Thrusters and accessories hook onto the edges of an underwater drone; this is the rail they hook onto. x runs along the rail from its middle, z up from its seat, mm.

Frame side: a flat seat in a recess 317.2 long, with 3 mm pins, 2.5 high, at x 0 and ±85, and pilot holes for 2.9 screws at x ±45 and ±125, all on the centre line. The frame's length may be off by 0.3%.

Clamp side: the hooks need 45° flanks, from 17 wide at z 8 to 23 wide at z 11, and a crest at z 14. Two 2.2 mm teeth, 30 apart and 5.2 off the centre line, reach 6.5 below the crest and index the clamp in steps of 10.

Loads: each hook pinches its flank with about 180 N, and a hand may put 50 N on a thruster 65 out from the crest. Fresh water. 80 a year.

The section is constant and would suit extrusion, but 80 rails a year don't pay for a die and the cross holes that follow. I print it in PA12, lying on its seat, with every hole in place.

The rail is 316 mm long, 0.6 mm short of the recess at each end. A channel down the middle, with its floor at 7 mm, takes the screw heads and the clamps' teeth below the crest. Two rows of 2.8 mm holes at 10 mm pitch cut into the channel's sloping sides and give each 2.2 mm tooth 0.3 mm of play a side.

The screws sit midway between hole columns, clear of the teeth. Of the pin holes only the middle one is round, so it places the rail lengthwise, with 0.3 mm of play a side, until the screws are in. The inner screws' holes are round too, and leave 0.25 mm a side at most. The outer pins and screws have slots with 0.8 mm of travel: 0.3% over 125 mm is under 0.4 mm either way.

The model, in CadQuery:

```python
"""Side rail. The middle pin, then the inner screws, set it lengthwise; the outer pins, which keep it level, and the outer screws lie in slots."""

import cadquery as cq

M3_CLEAR = 3.4
SLOT_TRAVEL = 0.8
SLIDE = 0.3
LEAD_IN = 0.4
PIN_D = 3
PIN_DEEP = 3
SIDE_RAIL_L = 316
SIDE_SCREWS = (-125, -45, 45, 125)
SIDE_PINS = (-85, 0, 85)
HOLE_PITCH = 10
EDGE_H, EDGE_FLOOR, EDGE_ROW, EDGE_HOLE = 14, 7, 5.2, 2.8
EDGE_SECTION = [(8.5, 0), (8.5, 8), (11.5, 11), (11.5, 12.5), (10, EDGE_H), (7.5, EDGE_H), (4.5, EDGE_FLOOR)]  # half of a 45 degree dovetail


def both_halves(half):
    return [*half, *[(-a, b) for a, b in reversed(half)]]


def make_rail(section, length, row, hole):
    """A dovetail rail along x, its seat on z = 0, with two rows of holes for the clamps' teeth."""
    holes = (
        cq.Workplane("XY")
        .rarray(HOLE_PITCH, 2 * row, max(int((length - 4) / HOLE_PITCH), 2), 2)
        .circle(hole / 2)
        .extrude(EDGE_H)
    )
    return cq.Workplane("YZ").polyline(both_halves(section)).close().extrude(length / 2, both=True).cut(holes)


rail = make_rail(EDGE_SECTION, SIDE_RAIL_L, EDGE_ROW, EDGE_HOLE)

# pin holes, with a lead-in at the seat
pin_hole = PIN_D + 2 * SLIDE
middle_pin = cq.Workplane("XY").pushPoints([(SIDE_PINS[1], 0)]).circle(pin_hole / 2).extrude(PIN_DEEP)
outer_pins = (
    cq.Workplane("XY")
    .pushPoints([(SIDE_PINS[0], 0), (SIDE_PINS[-1], 0)])
    .slot2D(SLOT_TRAVEL + pin_hole, pin_hole)
    .extrude(PIN_DEEP)
)
rail = (
    rail.cut(middle_pin)
    .cut(outer_pins)
    .edges(cq.selectors.BoxSelector((-100, -2, -0.1), (100, 2, 0.1), boundingbox=True))
    .chamfer(LEAD_IN)
)

# screw holes
inner_screws = (
    cq.Workplane("XY")
    .pushPoints([(x, 0) for x in SIDE_SCREWS[1:-1]])
    .circle(M3_CLEAR / 2)
    .extrude(EDGE_H)
)
outer_screws = (
    cq.Workplane("XY")
    .pushPoints([(SIDE_SCREWS[0], 0), (SIDE_SCREWS[-1], 0)])
    .slot2D(SLOT_TRAVEL + M3_CLEAR, M3_CLEAR)
    .extrude(EDGE_H)
)

result = rail.cut(inner_screws).cut(outer_screws)
```
